Please design the left side of a laser cutter's cabinet, 700 mm deep and 610 mm high. Measure y back from the cabinet's front and z up from its underside.

A 1.2 mm skin covers the front and roof. The roof drops 40 mm over its front 120 mm. A 1.2 mm rear wall closes the back. The floor's 20 mm rim lies against your inner face. Inside, a bulkhead meets the wall at y 562, above z 402.

A service door needs an opening from y 88 to 532 and z 51 to 474. It weighs about 2 kg and drops open on pivots just inside the opening's lower corners. Fitters reach hoses and drives through it.

A water flow switch hangs on the inner face by two M4 threads, at y 606, z 252 and 308. Nothing of its fixing may stand out on the outside. Volume is 400 a year.

A flat panel is enough here, since its edges are all held by other sheets and the heaviest thing hung on it is a 2 kg door, about 20 N. I use 1.2 mm DC01, laser-cut without any bend, and powder-coated after welding.

The outline lies 1.2 mm inside the cabinet's front, roof and rear faces. The front skin and rear wall then cover its edges, and the corner seams can be welded and ground from outside. At the bottom it runs down to the cabinet's underside, past the floor's rim.

The 444 x 423 mm door opening leaves 87 mm of sheet in front and 167 mm behind. Its rear edge stays 30 mm ahead of the bulkhead, so the bulkhead meets unbroken sheet. Fitters' hands and forearms pass the opening's edges, and laser-cut 1.2 mm sheet is sharp enough to cut them. So I have these edges deburred on both faces, to about 0.3 mm, before the wall is welded and coated. That leaves 0.6 mm of the cut edge flat, and the powder covers a blunted edge better than a sharp one.

Two 4 mm holes take press-in studs for the flow switch. Their heads sit flush outside, and the nuts go on from inside, 74 mm behind the door opening and within a hand's reach.

The part in CadQuery (millimetres):

```python
"""Left wall. Here z is measured from the floor that the machine stands on; the cabinet's underside is at z = 450."""

import math

import cadquery as cq

SHEET = 1.2
DEPTH = 700
BOTTOM, TOP = 450, 1060
KNEE, SLOPE_DEPTH = 1020, 120
SIDE_DOOR_Y = 310
SIDE_DOOR_WIDTH = 444
SIDE_DOOR_LOW = 501
SIDE_DOOR_HEIGHT = 423
SHELF_PORTS = {"water in": (15, 582), "water out": (15, 620), "cover": (44, 680)}
FLOW_SWITCH_Z = 730
FLOW_SWITCH_STUDS = [(-28, 14), (28, 14)]


def under_roof(inset=SHEET):
    """The two bends of the roof line, top first, on a line that lies inside it."""
    slope = math.atan2(TOP - KNEE, SLOPE_DEPTH)
    return [
        (SLOPE_DEPTH + inset * math.tan(slope / 2), TOP - inset),
        (inset, KNEE - inset * math.tan((math.pi / 2 - slope) / 2)),
    ]


def side_wall():
    wall = (
        cq.Workplane("YZ")
        .polyline([(DEPTH - SHEET, BOTTOM), (DEPTH - SHEET, TOP - SHEET), *under_roof(), (SHEET, BOTTOM)])
        .close()
        .extrude(SHEET)
        .edges("|X")
        .filter(lambda e: e.Center().y < DEPTH / 2 and e.Center().z > BOTTOM + SHEET)
        .fillet(SHEET)
    )
    # Drawn square; the opening's edges are deburred on both faces, to about 0.3 mm, before welding and coating
    door = (
        cq.Workplane("YZ")
        .center(SIDE_DOOR_Y, SIDE_DOOR_LOW + SIDE_DOOR_HEIGHT / 2)
        .rect(SIDE_DOOR_WIDTH, SIDE_DOOR_HEIGHT)
        .extrude(SHEET)
    )
    return wall.cut(door)


studs = (
    cq.Workplane("YZ")
    .pushPoints([(SHELF_PORTS["water out"][1] - v, FLOW_SWITCH_Z + u) for u, v in FLOW_SWITCH_STUDS])
    .circle(4 / 2)
    .extrude(SHEET)
)

result = side_wall().cut(studs)
```
